This is the right flank of a floor scrubber's body, taken off for service; 400 a year. In mm from the centre line (x), rearward (y) and up from the floor (z), it spans from z 176 to the lid's seam, which rises from z 857 at y -281 to z 882 at y 199. The rear cover's seam runs from (y 121, z 176) to (y 199, z 882). In front it must end behind the front shell's edge, near y -250 to -280. Hoses inside reach x 282 below z 350, and leads x 274 up to z 740; the bumper outside is at x 350. Frame brackets meet it at y ±120, z 852 and at y -165 and 30, z 190. Two 25 mm square rests end at x 309.5, z 448, for people who lean on it. A 24 mm ultrasonic sensor looks out at y -177, z 311.

Over 700 mm tall, the panel is formed from ABS sheet, since a mould that size can't pay at 400 a year. A female tool gives a clean outside, and a router trims the outline and cuts the 24.2 mm sensor hole. The wall is 3.2 mm.

One crease at z 279 stiffens the large face. There the panel is widest, at x 335, which clears the hoses and stays 15 mm inside the bumper, so the bumper meets a wall first. Above the crease it leans in by 6.5 degrees, below it by 17.5 degrees. The front edge turns inward, which stiffens it and hides it behind the front shell.

A flat sheet this size would still give under a shoulder. The inside therefore passes within 2 mm of the frame's rests, which stop it before it bends far. The brackets are bonded on inside, so no screw shows.

CAD program (CadQuery, mm):

```python
"""Right panel. Its origin lies outside on the crease, at the brief's x 335, y 0, z 279.
Here x points rearward, y up along the face above the crease, and z out of the body."""

import math
import cadquery as cq

AFT = (0, 1, 0)


def sin(degrees):
    return math.sin(math.radians(degrees))


def cos(degrees):
    return math.cos(math.radians(degrees))


def tan(degrees):
    return math.tan(math.radians(degrees))


SIDE_WALL = 3.2
LEAN = 6.5
TUCK = 17.5
ROOF_SLOPE = 3
HIP_X, HIP_Z = 335, 279  # the widest line
HEM_Z = 176
SEAM_HIP_Y = 132
SEAM_TOP_Y = 199
SEAM_TOP_Z = 882
SIDE_SONAR, SIDE_SONAR_D = (-177, 32), 24


def side_x(z):
    return HIP_X - (z - HIP_Z) * tan(LEAN) if z > HIP_Z else HIP_X - (HIP_Z - z) * tan(TUCK)


def seam_y(z):
    return SEAM_HIP_Y + (z - HIP_Z) * (SEAM_TOP_Y - SEAM_HIP_Y) / (SEAM_TOP_Z - HIP_Z)


def eave_z(y):
    """The top edge of the side panels, which rises toward the tail."""
    return SEAM_TOP_Z - (SEAM_TOP_Y - y) * tan(ROOF_SLOPE)


def local(plane, facets):
    return [tuple(plane.toLocalCoords(cq.Vector(p)).toTuple() for p in facet) for facet in facets]


def seen_on(plane, points):
    return [plane.toLocalCoords(cq.Vector(p)).toTuple()[:2] for p in points]


SHOULDER, HIP, HEM = (side_x(892), -268, 892), (HIP_X, -243, HIP_Z), (side_x(168), -226, 168)
SHOULDER_IN, HIP_IN, HEM_IN = (208, -291, 892), (265, -270, HIP_Z), (246, -275, 168)
SIDE_TAIL = [(side_x(z), 208, z) for z in (892, HIP_Z, 168)]
SIDE = cq.Plane((HIP_X, 0, HIP_Z), AFT, (cos(LEAN), 0, sin(LEAN)))
SIDE_FACETS = local(SIDE, [
    (SHOULDER, HIP, SIDE_TAIL[1], SIDE_TAIL[0]),
    (HIP, HEM, SIDE_TAIL[2], SIDE_TAIL[1]),
    (SHOULDER, SHOULDER_IN, HIP_IN, HIP),
    (HIP, HIP_IN, HEM_IN, HEM),
])
SIDE_RIM = seen_on(SIDE, [
    (275, -250, HEM_Z + 2), (side_x(HEM_Z), seam_y(HEM_Z), HEM_Z), (side_x(SEAM_TOP_Z), SEAM_TOP_Y, SEAM_TOP_Z), (264, -281, eave_z(-281)), (237, -280, 820), (283, -265, 437), (301, -256, HIP_Z)])
SIDE_RIM_R = 3


def is_flat(points):
    a, b, c, *others = [cq.Vector(p) for p in points]
    return all(abs((b - a).cross(c - a).normalized().dot(p - a)) < 1e-6 for p in others)


def patch(points):
    """A facet; four corners that are not in one plane give a ruled face."""
    points = [cq.Vector(p) for p in points]
    if is_flat(points):
        return cq.Face.makeFromWires(cq.Wire.makePolygon(points, close=True))
    return cq.Face.makeRuledSurface(cq.Edge.makeLine(points[0], points[1]), cq.Edge.makeLine(points[3], points[2]))


def inside_of(facets, wall, heart):
    """The facets one wall nearer to heart, a point in the body; at a corner the large facets count most."""
    around = {}
    for facet in facets:
        size = patch(facet).Area() ** 0.5
        for k, p in enumerate(facet):
            corner = cq.Vector(p)
            before, after = cq.Vector(facet[k - 1]), cq.Vector(facet[(k + 1) % len(facet)])
            n = (before - corner).cross(after - corner).normalized()
            inward = n if n.dot(cq.Vector(heart) - corner) > 0 else n * -1
            around.setdefault(p, []).append((inward, size))
    moved = {}
    for p, planes in around.items():
        step, total = cq.Vector(), sum(size for _, size in planes)
        for _ in range(80):
            pull = cq.Vector()
            for n, size in planes:
                pull = pull + n * ((wall - n.dot(step)) * size)
            step = step + pull * (1 / total)
        moved[p] = cq.Vector(p) + step * (wall / max(n.dot(step) for n, _ in planes))
    return [[moved[p] for p in facet] for facet in facets]


def panel(facets, wall, heart):
    """A shell of even wall behind the facets."""
    inner, edges = inside_of(facets, wall, heart), {}
    for a, b in zip(facets, inner):
        for k in range(len(a)):
            edges.setdefault(frozenset((a[k - 1], a[k])), []).append((a[k - 1], a[k], b[k], b[k - 1]))
    rim = [shared[0] for shared in edges.values() if len(shared) == 1]
    inner = [half for a, b in zip(facets, inner) for half in ((b[:3], [b[0], *b[2:]]) if is_flat(a) and not is_flat(b) else (b,))]
    shell = cq.Shell.makeShell([patch(f) for f in (*facets, *inner, *rim)])
    return cq.Solid.makeSolid(shell).fix()


def make_right_panel():
    rim = cq.Sketch().polygon([*SIDE_RIM, SIDE_RIM[0]]).vertices().fillet(SIDE_RIM_R)
    trim = cq.Workplane("XY", origin=(0, 0, -120)).placeSketch(rim).extrude(121)
    sonar = cq.Workplane("XY", origin=(*SIDE_SONAR, -10)).circle((SIDE_SONAR_D + 0.2) / 2).extrude(11)
    blank = cq.Workplane(obj=panel(SIDE_FACETS, SIDE_WALL, (0, 250, -300)))
    return blank.intersect(trim).cut(sonar)


result = make_right_panel()
```
